One upright shaft design serves two axes of a food machine: it turns either a swinging arm or a spit. From the housing's mounting face, upward, two 6205 bearings (25 mm bore) sit at 4 to 19 and 53 to 68 mm, a 32 mm lip seal at 75 to 82, and a driven hub at 88 to 130; a toothed pulley sits at −45 to −15, and hub and pulley have 25 mm bores for 8 x 7 mm keys. It passes 55 N m with 960 N of belt pull, and carries either 1,600 N downward or an arm that tilts it with 130 N m, in salty, fatty surroundings; 300 a year.

The arm's tilt governs. Inside the hub the shaft is 25 mm thick and weakened by the keyway, and 130 N m gives at most 130,000 / 1,250 = 104 MPa before any notch effect. I therefore use 420 stainless, from bar sold quenched and tempered, which also gives the lip seal a harder track than 304 would.

A 32 mm collar from 68 to 88 mm does three jobs: the upper bearing stops against it, the seal runs on it, and the hub stands on it. The spit's 1,600 N presses on it at less than 10 MPa. Both bearing seats are 25.01 mm, for a light press, and are turned in one chucking so that they align. The keyed ends are 24.97 mm, so hub and pulley slide on.

Each end stops 1 mm inside its hub or pulley and has an M8 thread, so an end screw with a washer clamps the stack. The keyways are milled 4 mm deep.

The part in CadQuery (millimetres):

```python
"""Axis shaft."""

import cadquery as cq

CART_BEARINGS = (4, 53)
CART_BEARING_W = 15
SHAFT_D, SHAFT_COLLAR, SHAFT_SEAT, HUB_LENGTH = 25, 32, 88, 42
BELT_Z = -30
PULLEY_W = 30
KEY_W = 8
KEY_SUNK = 4
BEARING_GRIP = 0.01
PITCH = {3: 0.5, 4: 0.7, 5: 0.8, 6: 1, 8: 1.25, 10: 1.5, 12: 1.75, 16: 1.5, 20: 1.5}


def turned(profile):
    """Revolves (diameter, z) points about z."""
    points = [(d / 2, z) for d, z in profile]
    return cq.Workplane("XZ").polyline(points).close().revolve(360, (0, 0, 0), (0, 1, 0))


def tapped(z, inward, m, depth):
    """Blind threads, drilled three pitches deeper."""
    d = round(m - PITCH[m] + 0.01, 1)
    drilled = depth + 3 * PITCH[m]
    profile = [(0, 0), (m, 0), (m, depth), (d, depth), (d, drilled), (0, drilled + 0.3 * d)]
    return turned([(width, z + inward * deep) for width, deep in profile])


PULLEY_BOTTOM = BELT_Z - PULLEY_W / 2
HUB_TOP = SHAFT_SEAT + HUB_LENGTH
KEYS = ((BELT_Z + 1, 25), (SHAFT_SEAT + HUB_LENGTH / 2 - 1, 32))

low, collar, top, seat = PULLEY_BOTTOM + 1, CART_BEARINGS[1] + CART_BEARING_W, HUB_TOP - 1, SHAFT_D - 0.03
shaft = turned([(0, low), (seat, low), (seat, CART_BEARINGS[0] - 2), (SHAFT_D + BEARING_GRIP, CART_BEARINGS[0] - 1), (SHAFT_D + BEARING_GRIP, collar),
                (SHAFT_COLLAR, collar), (SHAFT_COLLAR, SHAFT_SEAT), (seat, SHAFT_SEAT), (seat, top), (0, top)])

# Lead-in chamfers on the shaft's ends and the collar
shaft = shaft.faces("<Z or >Z").edges().chamfer(0.5)
shaft = shaft.edges(cq.selectors.RadiusNthSelector(-1)).chamfer(0.5)

# Keyways on the +x side
for z, length in KEYS:
    keyway = cq.Workplane("YZ", origin=(SHAFT_D / 2, 0, z)).slot2D(length, KEY_W, 90).extrude(-KEY_SUNK)
    shaft = shaft.cut(keyway)

shaft = shaft.cut(tapped(low, 1, 8, 17)).cut(tapped(top, -1, 8, 17))

result = shaft
```
